This lid covers the satellite receiver on top of a drone's tail fin.

- It sits on a flat oval rim, 120 x 70 mm outside. Inside the rim is an oval recess of 92 x 52 mm, 6 mm deep.
- The receiver stands on the recess's floor, its centre 8 mm behind the oval's. It is a disc 42 mm across and 5 mm high, with a 25 mm square block that ends 4 mm above the rim. Keep 3 mm clear over it.
- Satellite signals come in from above and from low angles, so nothing may shield them.
- It is bonded on once and has to find its own place while the adhesive sets.
- Rain must run off and stay out.
- 120 needed a year.

Signals rule out metal and carbon, so the lid is PA12, sintered and then painted with a paint free of metal. A mould for 120 small lids a year is not worth making.

It is a shallow dome, 13 mm high, that starts flush with the rim's 120 x 70 mm outline and sheds water on all sides. The hollow inside reaches 9.5 mm above the rim. The receiver ends at 4 mm, so about 5 mm stays free over it, and 3.5 mm of plastic remains at the crown.

For location, an oval collar of 91.6 x 51.6 mm reaches 2 mm down into the recess with 0.2 mm of play all round. It centres the lid while the adhesive sets and puts a step in the way of water. Outside the collar a flat land, 9 mm wide at the sides and 14 mm at the ends, lies on the rim and takes the adhesive.

CAD program (CadQuery, mm):

```python
"""Radome."""

import cadquery as cq

GLUE = 0.2
HEAD_L = 120
HEAD_W = 70
HEAD_ROOM = (46, 26)


def ovals(rows):
    """Level ellipses from rows of (z, y, half width, half length)."""
    return [
        cq.Wire.makeEllipse(a, b, cq.Vector(0, y, z), cq.Vector(0, 0, 1), cq.Vector(1, 0, 0))
        for z, y, a, b in rows
    ]


long, wide = HEAD_ROOM
outside = ovals([(0, 0, HEAD_W / 2, HEAD_L / 2), (6, 0, 31, 54), (11, 0, 20, 36), (13, 0, 7, 13)])
inside = ovals([(-2, 0, wide - 1.5, long - 1.5), (5, 0, wide - 2, long - 3), (9.5, 0, 16, 29)])
spigot = cq.Workplane("XY").ellipse(wide - GLUE, long - GLUE).extrude(-2)
radome = (
    cq.Workplane(obj=cq.Solid.makeLoft(outside))
    .union(spigot)
    .cut(cq.Workplane(obj=cq.Solid.makeLoft(inside, True)))
)

result = radome
```
